- Presses a silicone heater mat, 140 × 89 × 1.5 mm, flat against a metal plate above it, squeezing it to about 1.35. No adhesive is used, so any lifted spot would overheat.
- Positions are from the mat's centre, in mm.
- Six M3 × 10 screws with 0.5 spring washers go up into the plate at x 0 and ±45, y ±33. They should engage about 5.
- It is fitted last, so it must pass over what already hangs from the plate:
  - posts, 8 across flats, at (±64, ±38);
  - a sensor hexagon, 9 across flats, at (−12.5, 0);
  - a cut-out at (30, 0) whose tabs sweep a 30.4 circle and may stop at any angle;
  - an earth lug at (57, −19), its lead running 14 toward +y;
  - the mat's lead patch, 14 × 10, at (58, 14).
- The mat runs at about 185 °C.
- Quantity: 1,500 a year.

A flat profile with many openings suits laser cutting, which needs no tool at this quantity. The blank is then tumbled, because a burr would cut into the silicone.

I use 5052 aluminium, 3 mm thick. The screw rows are 66 mm apart, and bending stiffness goes with the cube of thickness, so a 1 mm sheet would bow 27 times as much between them and let the mat lift. With 3 mm of plate, 0.5 of washer and 1.35 of mat, a 10 mm screw still has 5.15 mm in the thread.

The outline follows the mat, so no heated area goes unpressed at the edge. Its corners are notched round the posts. The cut-out's window is 32 mm square with large corner radii, which passes its tabs at any angle. The sensor gets 14 mm square, the earth lug 11 × 24 and the lead patch 16 × 12. The narrowest web left is about 4 mm.

The model, in CadQuery:

```python
"""Clamp plate."""

import cadquery as cq

PITCH = 12.5
SENSOR_AT = (-PITCH, 0)
CUTOUT_AT, EARTH_AT, PATCH_AT, PATCH = (30, 0), (57, -19), (58, 14), (14, 10)
STANDOFFS = [(x, y) for x in (-64, 64) for y in (-38, 38)]
MAT = (140, 89)
MAT_NOTCH = 14
CLAMP_T = 3
MAT_WINDOWS = [(SENSOR_AT, 14, 14), (CUTOUT_AT, 32, 32), ((EARTH_AT[0], EARTH_AT[1] + 6), 11, 24)]  # the cut-out's tabs pass at any angle
CLAMP_SCREWS, M3_HOLE = [(x, y) for x in (-45, 0, 45) for y in (-33, 33)], 3.4


def window(at, wide, long, radius):
    return (
        cq.Workplane("XY")
        .center(*at)
        .rect(wide, long)
        .extrude(CLAMP_T)
        .edges("|Z")
        .fillet(radius)
    )


clamp = (
    cq.Workplane("XY")
    .rect(*MAT)
    .extrude(CLAMP_T)
    .pushPoints(STANDOFFS)
    .rect(MAT_NOTCH, MAT_NOTCH)
    .cutThruAll()
    .edges("|Z")
    .fillet(2)
    .pushPoints(CLAMP_SCREWS)
    .circle(M3_HOLE / 2)
    .cutThruAll()
)
for at, wide, long in MAT_WINDOWS:
    clamp = clamp.cut(window(at, wide, long, wide / 3))
clamp = clamp.cut(window(PATCH_AT, PATCH[0] + 2, PATCH[1] + 2, 2))

result = clamp
```
